- Connects the earthed steel operating shaft of a circuit breaker to the contact carrier of one pole, and insulates between them.
- Pins: 39 mm apart, parallel. Both turn in the part.
- Shaft end: 10 mm pin between two steel levers 8.5 mm apart, whose rims have a radius of 9 mm about the pin.
- Carrier end: 8 mm pin between two lugs 8.5 mm apart. The carrier's wall lies 8 mm from the pin's centre.
- Load: 0.5 kN of push with the contacts closed; 5.6 kN at the peak of an 80 kA fault (10 kN × 47/114 × 23.5/19 + 0.5 kN), an estimate to be tested.
- Insulation: 690 V, 12 kV impulse; at least 14 mm through air and 16 mm along surfaces.
- Life: 10,000 operations, near arc gas.
- Four per breaker, 12,000 a year.

A steel link would put the shaft one crack or soot film away from a live pole, so the link itself is the insulator. G10, glass cloth in epoxy, is strong enough to do this at the size of a metal link. The cloth lies in the plane of the load.

The part is a flat lever cut from 8 mm sheet, which leaves 0.5 mm of play between the levers and between the lugs. Sheet as pressed can be some 0.7 mm too thick, and would not enter them, so it is bought ground to 8 ± 0.2 mm; at least 0.3 mm of play is then left. No mould is needed. Both eyes are reamed in one jig, since their distance sets how far the contacts close.

At the fault peak the 8 mm pin presses with 5.6 kN / (8 × 8 mm), or 88 MPa, and the narrowest part of the shank sees 5.6 kN / (15.2 × 8 mm), or 46 MPa.

The carrier's end has a radius of 7.6 mm, to turn 0.4 mm clear of the wall. The other end, 8.8 mm, stays inside the levers' rims. From those rims to the carrier's pin there are 26 mm of laminate, against the 16 mm asked for.

CAD program (OpenSCAD, mm):

```openscad
// Pole link.

$fn = 96;

PLAY = 0.2;
PIN_D = 10;
CARRIER_PIN_D = 8;
POLE_LINK = 39;
LEVER_T = 8;
EYE_R = 9;
eps = 0.01;

// Two round ends and the tangents between them.
module lever(a, ra, b, rb) {
    hull() {
        translate(a) circle(ra);
        translate(b) circle(rb);
    }
}

module hole(d, centre) {
    translate([centre[0], centre[1], -eps])
        cylinder(d = d, h = LEVER_T + 2 * eps);
}

module link() {
    rotate([90, 0, 90])
        difference() {
            linear_extrude(LEVER_T)
                lever([0, 0], EYE_R - PLAY, [POLE_LINK, 0], 7.6);
            hole(PIN_D, [0, 0]);
            hole(CARRIER_PIN_D, [POLE_LINK, 0]);
        }
}

link();
```
